The lid of a delivery robot is swung by a gearmotor in the middle of its hinge line. This shaft takes the motor's torque to the lid's two arms.

1. Datum: the robot's middle plane; all sizes are the same on both sides.
2. Motor output: a hollow 10 mm hexagon, out to 16 mm.
3. Lid arms: 4 mm plates at 136 to 140 mm, with hexagon holes 10.06 mm across flats.
4. Bushes: 8 mm bore, from 140.2 to 154 mm.
5. The shaft goes in from one side, through the bushes' empty 14 mm seats, and must then be held endways. It may reach out to 160 mm.
6. Torque: 8 N·m, limited to 11 by a slip clutch; one arm may have to take it all.
7. Swing 80°, in rain and damp air.
8. 20 a year.

Motor and arms all have 10 mm hexagon holes, so hexagon bar drives them with no keys or pins. The bar is sawn to length, and only its ends are turned. Across its corners it measures 11.5 mm, so it slides in through the 14 mm seats before the bushes are fitted.

If one arm takes the clutch's full 11 N·m, the shear stress is about 11,000 / (0.188 × 10³) = 59 MPa, low for 303 stainless. That steel turns well and needs no coating in the wet.

From 140 mm outward each end is a 7.94 mm journal, 0.06 mm under the bush's bore. The shoulder is flush with the lid arm's outer face, which leaves 0.2 mm to the bush. A groove of 7 mm diameter starts at 154.15 mm, just beyond the bush, and takes a clip that goes on from the side. The shaft ends at 157 mm, 314 mm overall.

The model, in build123d:

```python
"""Hinge shaft."""

import math
from build123d import *

LEAD = 0.5  # lead-in chamfer
SHEET = 2
SIDE_Y = 150
SIDE_OUT = SIDE_Y + SHEET
HINGE_HEX = 10
HINGE_JOURNAL = 8
HINGE_PLAY = 0.06
HINGE_GROOVE = (7, SIDE_OUT + 2.15, SIDE_OUT + 3.1)  # DIN 6799 7: diameter, from, to
LID_ARM_Y = 136
LID_ARM_T = 4


def steps(start, *lands, lead=(0, 0)):
    """Points (r, z) of a stepped shaft or bore from lands (diameter, up to z); lead chamfers its ends, negative in a bore."""
    points = []
    for d, end in lands:
        points += [(d / 2, start), (d / 2, end)]
        start = end
    (r0, z0), (r1, z1) = points[0], points[-1]
    first = [(r0 - lead[0], z0), (r0, z0 + abs(lead[0]))] if lead[0] else [points[0]]
    last = [(r1, z1 - abs(lead[1])), (r1 - lead[1], z1)] if lead[1] else [points[-1]]
    return first + points[1:-1] + last


def ring(bore, d, z0, z1, lead=0.0):
    """Outside and bore of a plain ring."""
    return steps(z0, (d, z1), lead=(lead, lead)), steps(z0, (bore, z1), lead=(-lead, -lead))


def turned(section):
    """A body about Z from its outside and its bore (or none), both as points (r, z) with z rising."""
    outside, bore = section
    with BuildPart() as part:
        with BuildSketch(Plane.XZ):
            Polygon(*outside, *(bore or [(0, outside[0][1]), (0, outside[-1][1])])[::-1], align=None)
        revolve(axis=Axis.Z)
    return part.part


def groove_room(d, cut):
    return turned(ring(*sorted((cut[0], d + math.copysign(1, d - cut[0]))), *cut[1:]))


def hinge_shaft_section():
    end, shoulder = SIDE_OUT + 5, LID_ARM_Y + LID_ARM_T
    return steps(-end, (HINGE_JOURNAL - HINGE_PLAY, -shoulder), (12, shoulder), (HINGE_JOURNAL - HINGE_PLAY, end), lead=(LEAD, LEAD)), None


with BuildPart() as part:
    with BuildSketch():
        RegularPolygon(HINGE_HEX / 2, 6, major_radius=False)
    extrude(amount=200, both=True)
    add(turned(hinge_shaft_section()), mode=Mode.INTERSECT)
    with Locations(Rot(0, 0, 0), Rot(180, 0, 0)):
        add(groove_room(HINGE_JOURNAL, HINGE_GROOVE), mode=Mode.SUBTRACT)

result = part.part
```
